- Sits between an adjusting nut and a compression spring, and keeps that end of the spring central on a threaded shaft.
- Shaft: M6 thread, stainless steel. The part slides along it whenever the brake is reset.
- Spring: 1.6 mm wire, 14.4 mm outside, so 11.2 mm inside; between 44 and 25 mm long in use. A guide at its other end reaches 4 mm into it.
- Nut: M6 lock nut, 10 mm across flats, bearing on the side away from the spring.
- Force: 15 to 75 N, and 90 N if the nut is run down until the spring is solid.
- Everything here turns together with the shaft.
- Five a year.

Stainless steel sliding on a stainless thread can seize, so the part is brass. C360 also turns very easily, and the piece is finished in one chucking and a cut-off.

The flange is 14 mm across and 1.5 mm thick, wide enough to back the wire, whose mean diameter is 12.8 mm. The nut spreads 90 N over roughly 48 mm² of it, about 2 MPa.

A 10.8 mm spigot enters the 11.2 mm spring with 0.2 mm to spare all round, which centres the coil without pinching it. The spigot is 4 mm long. With the guide at the other end that makes 8 mm, so the two never meet, even with the spring at 25 mm. Its tip is chamfered to find the first coil.

The bore is 6.2 mm, which slides over the M6 crests. It runs the full 5.5 mm, so the cap can't tilt far on the thread.

The part in OpenSCAD (millimetres):

```openscad
// Spring cap.

$fn = 96;

LEAD_IN = 0.4;
DISC_PLAY = 0.2;
SEAT_D = 14;
SEAT_T = 1.5;
SEAT_SPIGOT = 10.8;
SEAT_L = 5.5;

shaft = 6;

module collar() {
    bore = shaft + DISC_PLAY;

    rotate_extrude()
        polygon([
            [bore / 2, 0],
            [SEAT_D / 2, 0],
            [SEAT_D / 2, SEAT_T],
            [SEAT_SPIGOT / 2, SEAT_T],
            [SEAT_SPIGOT / 2, SEAT_L - LEAD_IN],
            [SEAT_SPIGOT / 2 - LEAD_IN, SEAT_L],
            // The fitting bore with its lead-in.
            [bore / 2 + LEAD_IN, SEAT_L],
            [bore / 2, SEAT_L - LEAD_IN]
        ]);
}

collar();
```
